This rod drives the diaphragm of a small air pump, 58 strokes a second in bursts, with 3.4 N at worst. Datum: the centre of the crank's journal, z up to the diaphragm; mm.

- Crank: greased brass journal, 5.94 across, 0.8 throw. There is a rim 2.2 to one side and a motor plate 2.9 to the other; the plate reaches up to z = 15.
- Diaphragm: silicone, underside at z = 18. It has a central hole of 4.0 and is 1.0 thick from there out to 8 across, where it must be gripped airtight. It rolls over the edge of whatever holds it.
- Clamp plate above it: 9 across, 1.5 thick, with a countersunk screw for plastics, 2.2 x 6.5.
- Frame: the rod is lowered through a 15 mm hole with the diaphragm already on it.

No other guide exists, so the rod tilts 2.5° each way. 20,000 a year.

With the diaphragm as the only guide, the rod and its piston head can be one piece. Acetal runs on greased brass without a bush: 3.4 N / (5.94 x 4 mm) is only 0.14 MPa. It is moulded, and the eye is then reamed to 6.0 mm for 0.06 mm of play.

The eye is 4 mm wide, to fit between rim and motor plate, and 9 mm across, so it passes the 15 mm hole.

The head is 9 mm across, with its upper edge rounded to 0.5 mm where the silicone rolls. A hub, 4 mm across and 0.8 mm high, centres the diaphragm and stops the clamp plate. The 1.0 mm silicone is thus squeezed by 20% however hard the screw is driven.

The screw's pilot hole is 1.75 mm across and 7 mm deep in a 4.4 mm shank. The screw enters by 5 mm, and 2 mm stay free below its tip.

The model, in build123d:

```python
"""Connecting rod."""

from build123d import *

PILOT = 1.75
JOURNAL_D = 6
ROD_W = 4
DECK_Z = 18
PISTON_D = 9
HUB_T = 0.8
EDGE_R = 0.5


def turned(*profile):
    """A profile of (radius, z), revolved about z."""
    with BuildPart() as solid:
        with BuildSketch(Plane.XZ):
            Polygon(*profile, align=None)
        revolve()
    return solid.part


stock = 0

length = DECK_Z
with BuildPart() as rod:
    with BuildSketch(Plane.YZ):
        Circle(JOURNAL_D / 2 + 1.5)
        Rectangle(3.5, 8, align=(Align.CENTER, Align.MIN))
        Circle(JOURNAL_D / 2 - stock, mode=Mode.SUBTRACT)
    extrude(amount=ROD_W / 2, both=True)
    add(turned((0, 7), (2.2, 7.5), (2.2, length - 1.8), (PISTON_D / 2, length - 1.2), (PISTON_D / 2, length), (2, length), (2, length + HUB_T), (0, length + HUB_T)))
    fillet(rod.edges().filter_by(GeomType.CIRCLE).filter_by_position(Axis.Z, length, length).sort_by(SortBy.RADIUS)[-1], EDGE_R)
    with Locations((0, 0, length + HUB_T)):
        Hole(PILOT / 2, 7)

result = rod.part
```
